Magnets on a servo motor's rotor sit on a core of stacked sheets, 84 mm high. Please design the sheet; there should be only one kind.

The shaft has a straight knurl under the core, 1 mm in pitch and 0.45 deep, with its crests ground to 35 across, and a keyway 6 wide and 2.8 deep. The core must grip it and pass 35 Nm at the peak. Eight arc magnets make a row. Each is 40° wide, 60 across inside and 4 thick, and is glued on. Four rows of 21 mm stand one behind another, and the two middle rows must sit 7.5° round from the outer two, to smooth the torque. The magnets need something to locate them while the glue cures, but it must stay below their outer face. The axis starts and stops all day, so keep the inertia low. We use 1.68 million sheets a year.

One sheet has to make two kinds of row, so its magnet stops are set 3.75° off the tab that keys it. Turned over, the same sheet puts them 3.75° the other way, which gives the 7.5° between rows.

The sheet is M400-50A, 0.5 thick, from a progressive die, and insulated. The core is 60 across. Eight nibs, 2.5 wide and 0.8 high, fill the gaps between magnets: 5° at radius 30 is 2.6 mm.

The bore is 34.92, a press fit of 0.08 on the knurl, whose crests bite into it. The tab, 5.94 wide and 2.5 high, backs up the grip. If it carried everything, each sheet would take 35 / 0.016 / 168 = 13 N.

Eight holes of 6 mm at radius 23.5 save inertia. They lie behind the middle of each magnet, where the flux parts to either side and the iron is least needed.

The part in CadQuery (millimetres):

```python
"""Rotor lamination. Nibs space the magnets, half the skew off the tab that keys it: turned over, it skews its row."""

import cadquery as cq

POLES = 8
SHEET = 0.5
CORE = 60
CORE_SEAT = 35
CORE_PRESS = 0.08
SKEW = 7.5
NIB_W, NIB_H, TAB_W, TAB_H, AIR_HOLE, AIR_HOLE_R = 2.5, 0.8, 6, 2.5, 6, 23.5

nib = (
    cq.Workplane("XY")
    .box(2 * NIB_H, NIB_W, SHEET, centered=(True, True, False))
    .edges("|Z")
    .fillet(0.3)
)
tab = (
    cq.Workplane("XY")
    .box(2 * TAB_H, TAB_W - 0.06, SHEET, centered=(True, True, False))
    .edges("|Z")
    .fillet(0.5)
    .translate((CORE_SEAT / 2, 0, 0))
)
nibs = (
    cq.Workplane("XY")
    .polarArray(CORE / 2, SKEW / 2, 360, POLES)
    .eachpoint(lambda loc: nib.val().moved(loc))
)

lamination = (
    cq.Workplane("XY")
    .circle(CORE / 2)
    .circle((CORE_SEAT - CORE_PRESS) / 2)
    .extrude(SHEET)
    .union(nibs)
    .union(tab)
    .polarArray(AIR_HOLE_R, SKEW / 2 + 180 / POLES, 360, POLES)
    .circle(AIR_HOLE / 2)
    .cutThruAll()
)

result = lamination
```
